A toy flying robot has hollow arms, each made of two halves. This is the rear half of the right one; it closes the arm and keeps the fist from being pulled out.

Requirements, with x inward to the torso, y rearward, z up from the floor:
- Meets the front half at y = 0, from z 34.3 to 67. Shared outline in x: −5.8 to 4.4 at z 44; −3.9 to 5.3 at z 57.5; 0 to 5.9 at z 65.
- The front half, in ABS, has a locating pin 1.1 mm across at x −0.7, z 52, which stands 1.4 mm past y = 0.
- The fist's tongue, 3 mm wide, reaches 1.2 mm behind y = 0. Its underside is 5.46 mm above the wrist centre (x 0.4, z 37.5), on a line that leans 4° inward at the top. It must bear on something when the hand is tugged.
- Survives 1.5 m falls of the 22 g toy; light.
- Looks like red metallic armour.
- 300,000 a year.

The front half is ABS, so this one is too: solvent cement then joins them all round, and the same metal coat and red lacquer match across the seam. The faces to be cemented are masked from the coat, since the solvent has to reach bare ABS. It is injection moulded and pulled straight back from y = 0.

The feature that matters is a bulkhead across the forearm, 1.06 mm thick, whose top lies 5.4 mm above the wrist centre. The fist's tongue hooks over it with 0.06 mm to spare, so a tug on the hand loads this ledge, and the long cemented seam passes it on to the front half. The forearm's back is 1.06 mm thick as well, since it carries the ledge. The rest of the arm stays at 1 mm to save mass.

The elbow boss has a 1.22 mm hole for the 1.1 mm pin, which leaves room for cement. The hole is 2.8 mm deep, twice the pin's length, so the pin can't bottom before the rims meet.

Outside, two grooves cross the forearm guard.

The model, in CadQuery:

```python
"""Right arm rear. It is drawn as the left arm's, with x outward, and mirrored at the end, which turns x inward."""

import math
import cadquery as cq

DRAFT = 1
FINE_DRAFT = 0.6
LIMB_WALL = 1
GROOVE_DEEP, GROOVE_WIDE = 0.25, 0.5
SKIN_LEAN, SKIN_POINTS, SKIN_STEP = 0.04, 16, 1.5  # draft at the parting, points across a section, step between sections
UPPER_ARM = ((51.5, -1.5, 3, 2, 2.2, 2.5, 2.5), (54.2, -3.6, 4.7, 3.9, 3.8, 2.8, 2.8), (57.5, -5.3, 3.9, 5.2, 3.6, 2.8, 2.6), (62, -5.9, 1.8, 5.6, 3, 2.6, 2.4),
             (65, -5.9, 0, 4.8, 2.6, 2.4, 2.4), (67, -5, -2.4, 1.6, 1.4, 2.2, 2.2))
ELBOW = ((45.5, -2, 3.4, 2.8, 3, 2.6, 2.6), (50, -2.8, 4.4, 3.2, 4.2, 2.6, 2.6), (53.5, -2.8, 4.3, 3.2, 3.8, 2.6, 2.6), (57.5, -2.4, 2, 2.6, 2.6, 2.6, 2.6))
FOREARM = ((34.3, -3.4, 2.8, 1.2, 2, 3, 2.8), (35.2, -4.2, 3.5, 2.8, 3.6, 3.4, 2.8), (37.5, -4.5, 3.8, 5, 4.4, 3.3, 3), (42, -4.5, 4, 5.8, 4.8, 2.8, 3.4),
           (47, -4.2, 4.2, 4.8, 4.8, 2.8, 3.4), (49.5, -3.4, 4, 3.9, 4.3, 2.8, 3), (52, -1.5, 3, 2, 2.6, 2.6, 2.6))
GUARD = ((36.8, 1.5, 4, 1, 1.6, 3, 3), (38.5, 0, 5.6, 2.2, 3.7, 3.5, 3.5), (44, -0.5, 5.8, 3, 4.1, 4, 4), (49.5, 0, 5.7, 3.6, 4, 4, 4), (52.4, 1, 3.6, 1.5, 2.5, 3, 3))
GUARD_LINES = (((2.6, 49.2), (7, 49.2)), ((2.6, 39.4), (7, 39.4)))
CUFF_X, CUFF_Z = -0.4, 37.5
FIST_ROLL = 4
DEEP, PAST = 14, 1  # along the pull: beyond any wall, and beyond the parting
GLUE_GAP = 0.06
PEG_WALL = 1.06  # of what a knock on a limb goes through: the pegs, the forearm's back and its bulkhead
BULKHEAD_TOP = 5.4
ELBOW_PIN_AT, ELBOW_PIN_D, ELBOW_PIN_L = (0.7, 52), 1.1, 1.4


def fan(first, last, steps):
    return [(math.cos(a), math.sin(a)) for a in (first + (last - first) * k / steps for k in range(steps + 1))]


NORMALS, RAYS = fan(SKIN_LEAN, math.pi - SKIN_LEAN, 80), fan(0, math.pi, 160)


def eased(rows, step=0.05):
    """Rows at every step of height, on curves that pass through the given ones and never overshoot them."""
    runs = [math.hypot(b[0] - a[0], max(abs(v - u) for u, v in zip(a[1:4], b[1:4]))) for a, b in zip(rows, rows[1:])]
    rates = [[(v - u) / h for u, v in zip(a, b)] for a, b, h in zip(rows, rows[1:], runs)]
    slopes = [rates[0], *([2 * p * q / (p + q) if p * q > 0 else 0 for p, q in zip(a, b)] for a, b in zip(rates, rates[1:])), rates[-1]]
    fine = [[(1 + 2 * t) * (1 - t) ** 2 * a + t * (1 - t) ** 2 * h * p + t * t * (3 - 2 * t) * b + t * t * (t - 1) * h * q
             for a, b, p, q in zip(rows[k], rows[k + 1], slopes[k], slopes[k + 1])] for k, h in enumerate(runs) for t in (i / 40 for i in range(40))]
    fine.append(rows[-1])
    heights = [r[0] for r in fine]
    return [between(fine, heights, heights[0] + k * step) for k in range(round((heights[-1] - heights[0]) / step) + 1)]


def passed(marks, mark):
    """How many of the rising marks lie at or below mark."""
    return sum(m <= mark for m in marks)


def totals(lengths):
    """The distance run at the start and after each length."""
    run = [0]
    for length in lengths:
        run.append(run[-1] + length)
    return run


def between(items, marks, mark):
    """The item that lies at mark, between its two neighbours."""
    k = min(max(passed(marks, mark), 1), len(marks) - 1)
    t = (mark - marks[k - 1]) / (marks[k] - marks[k - 1])
    return [a + (b - a) * t for a, b in zip(items[k - 1], items[k])]


def reach(rows, k, way, wall):
    """How far section k reaches along way (cos, sin) once a wall has come off the body all round."""
    def full(row):
        _, x0, x1, depth, n = row
        q = n / (n - 1)
        return (x0 + x1) / 2 * way[0] + (((x1 - x0) / 2 * abs(way[0])) ** q + (depth * max(way[1] - SKIN_LEAN * abs(way[0]), 0)) ** q) ** (1 / q)
    span = int(wall / (rows[1][0] - rows[0][0]))
    return min(full(r) - math.sqrt(max(wall ** 2 - (r[0] - rows[k][0]) ** 2, 0)) for r in rows[max(k - span, 0):k + span + 1])


def section(rows, k, wall, past):
    """The half outline of section k, with its draft, running on past the parting."""
    far = [reach(rows, k, way, wall) for way in NORMALS]
    middle = (far[0] - far[-1]) / 2
    scaled = [(c / (h - middle * c), s / (h - middle * c)) for (c, s), h in zip(NORMALS, far)]
    radii = [1 / max([a * c + b * s for a, b in scaled]) for c, s in RAYS]
    fine = [(middle + r * c, r * s) for (c, s), r in zip(RAYS, radii)]
    fine = [(fine[0][0] + past * SKIN_LEAN, -past), *fine, (fine[-1][0] - past * SKIN_LEAN, -past)]
    run = totals(math.dist(a, b) for a, b in zip(fine, fine[1:]))
    points = [cq.Vector(x, y, rows[k][0]) for x, y in (between(fine, run, run[-1] * i / SKIN_POINTS) for i in range(SKIN_POINTS + 1))]
    ends = [cq.Vector(-SKIN_LEAN, way, 0).normalized() * (run[-1] / SKIN_POINTS) for way in (1, -1)]
    skin = cq.Edge.makeSpline(points, tangents=ends, parameters=list(range(SKIN_POINTS + 1)), scale=False)
    return cq.Wire.assembleEdges([skin, cq.Edge.makeLine(points[-1], points[0])])


def body(rows, wall=0.0):
    """The rear half of a smooth body, lofted up through its rows; a fullness of 2 is an ellipse, 4 nearly square.
    With a wall, the room inside it."""
    past = 0.6 + rows[0][0] / 100 + wall / 4
    rows = eased([(*r[:3], r[4], r[6]) for r in rows])
    sizes = {k: [r[0], *(reach(rows, k, way, wall) for way in ((1, 0), (-1, 0), (0, 1)))] for k, r in enumerate(rows) if min(r[0] - rows[0][0], rows[-1][0] - r[0]) >= wall}
    kept = [k for k, (_, right, left, depth) in sizes.items() if right + left > 1.2 and depth > 0.6]
    run = totals(math.hypot(sizes[b][0] - sizes[a][0], max(abs(u - v) for u, v in zip(sizes[a][1:], sizes[b][1:]))) for a, b in zip(kept, kept[1:]))
    count = max(round(run[-1] / SKIN_STEP), 10)
    stations = sorted({kept[min(passed(run, run[-1] * i / count - 1e-6), len(kept) - 1)] for i in range(count + 1)})
    return cq.Solid.makeLoft([section(rows, k, wall, past) for k in stations])


def sculpted_guard():
    """The forearm's guard with its panel lines."""
    guard, core = cq.Workplane(obj=body(GUARD)), body(GUARD, GROOVE_DEEP)
    for (x0, z), (x1, _) in GUARD_LINES:
        groove = cq.Workplane("XZ", origin=(0, 0.3, 0)).moveTo((x0 + x1) / 2, z).rect(x1 - x0, GROOVE_WIDE).extrude(-20)
        guard = guard.cut(groove.cut(core))
    return guard


def arm():
    """The outside of the left arm, to a little past its parting."""
    return cq.Workplane().add([body(FOREARM), body(UPPER_ARM), body(ELBOW)]).add(sculpted_guard().solids()).combine()


def arm_room():
    """The room inside the arm, less its pin's boss and the bulkhead that holds the fist."""
    room = cq.Workplane().add([body(FOREARM, PEG_WALL), *(body(rows, LIMB_WALL) for rows in (UPPER_ARM, ELBOW, GUARD))]).combine()

    x, z = ELBOW_PIN_AT
    hole = ELBOW_PIN_D + 2 * GLUE_GAP
    boss_r = hole / 2 + LIMB_WALL
    boss = cq.Workplane(obj=cq.Solid.makeCone(boss_r, boss_r + DEEP * math.tan(math.radians(DRAFT)), DEEP, cq.Vector(x, 0, z), cq.Vector(0, 1, 0)))
    boss = boss.cut(cq.Workplane("XZ", origin=(x, -PAST, z)).circle(hole / 2).extrude(-(PAST + 2 * ELBOW_PIN_L)))

    grow = DEEP * math.tan(math.radians(FINE_DRAFT))
    bulkhead = (
        cq.Workplane("XZ", origin=(0, 0, BULKHEAD_TOP - PEG_WALL / 2))
        .rect(DEEP, PEG_WALL)
        .workplane(offset=-DEEP)
        .rect(DEEP + 2 * grow, PEG_WALL + 2 * grow)
        .loft(ruled=True)
        .rotate((0, 0, 0), (0, 1, 0), -FIST_ROLL)
        .translate((CUFF_X, 0, CUFF_Z))
    )
    return room.cut(boss).cut(bulkhead)


behind_parting = cq.Workplane().box(40, 40, 100, centered=(True, False, False))

result = arm().cut(arm_room()).intersect(behind_parting).mirror("YZ")
```
